Wheel that drives the escape pinion of a watch. It turns once a minute and its arbor carries the seconds hand. Heights are from the floor of the plate's sink.

- Escape pinion: axis 5.775 mm away; 6 round-topped leaves, module 0.175, 0.184 mm thick, 1.23 across their tips; it must turn ten times for each turn of the wheel. The leaves stand from 0 to 0.65 mm.
- Own arbor: hardened steel seat 0.61 mm in diameter, from 0.02 to 0.45 mm high, ending against the arbor's leaves, which are 1.63 mm across.
- Sink: 5.65 mm radius. Another wheel turns above, with its underside at 0.65 mm.
- Torque: at most 0.13 N mm.
- The shop's finest gear hob is module 0.3.
- It should be light, since it starts and stops five times a second.
- 300 a year.

Ten to one on six leaves means 60 teeth at module 0.175, which is finer than the hob. The wheel is therefore stamped, teeth and all, from 0.3 mm sheet brass, and only the bore is reamed afterwards.

The teeth are ogival, to work with round-topped leaves. They are 0.26 mm wide at the pitch circle, which leaves 0.1 mm of play beside a leaf, and their tips come to a radius of 5.47 mm, 0.18 inside the sink. The load is only about 0.025 N at a tooth, so strength doesn't set the thickness.

To keep the wheel light, it has five spokes 0.55 mm wide and a rim that is 0.8 mm deep under the tooth roots, enough to stay flat in the press. Window corners have a 0.15 mm radius. The hub is 2.6 mm across, and its 0.6 mm bore presses 0.01 tight on the seat until the wheel meets the leaves.

The part in CadQuery (millimetres):

```python
"""Fourth wheel. Its underside is at z = 0, which lies 0.15 above the floor of the sink; the arbor's leaves meet its upper face."""

from math import cos, degrees, radians, sin
import cadquery as cq


def polar(r, angle, start=(0, 0)):
    return start[0] + r * cos(radians(angle)), start[1] + r * sin(radians(angle))


def along(start, angle, ahead, aside=0):
    return polar(aside, angle + 90, polar(ahead, angle, start))


FOURTH_PAIR = (0.175, 60, 6)
TOOTH_W = 1.5
TOOTH_TOP = 1.25
TOOTH_ARC = 2
TOOTH_LAND = 0.2
TOOTH_ROOT = 1.55
WHEEL_T, SPOKES, SPOKE_W, WHEEL_RIM, WHEEL_HUB = 0.3, 5, 0.55, 0.8, 1.3
CENTRE = (0, 0)
SEAT = 0.6


def ogives(pair):
    """The outline of a train wheel, with a tooth on +x."""
    module, count, _ = pair
    pitch, half, arc = module * count / 2, degrees(TOOTH_W / count), module * TOOTH_ARC
    root, tip, land = pitch - module * TOOTH_ROOT, pitch + module * TOOTH_TOP, module * TOOTH_LAND / 2
    wheel = cq.Workplane("XY").moveTo(*polar(root, -half))
    for k in range(count):
        way = 360 * k / count
        wheel = (
            wheel.lineTo(*polar(pitch, way - half))
            .radiusArc(along(CENTRE, way, tip, -land), -arc)
            .lineTo(*along(CENTRE, way, tip, land))
            .radiusArc(polar(pitch, way + half), -arc)
            .lineTo(*polar(root, way + half))
            .lineTo(*polar(root, 360 * (k + 1) / count - half))
        )
    return wheel.close()


pair = FOURTH_PAIR
bore = SEAT

module, count, _ = pair

spokes = cq.Workplane("XY").polarArray(5, 0, 360, SPOKES).rect(8, SPOKE_W).extrude(WHEEL_T)
windows = (
    cq.Workplane("XY")
    .circle(module * (count / 2 - TOOTH_ROOT) - WHEEL_RIM)
    .circle(WHEEL_HUB)
    .extrude(WHEEL_T)
    .cut(spokes)
    .edges("|Z")
    .fillet(WHEEL_T / 2)
)

result = (
    ogives(pair)
    .extrude(WHEEL_T)
    .cut(windows)
    .faces(">Z")
    .workplane(origin=(0, 0, 0))
    .hole(bore)
)
```
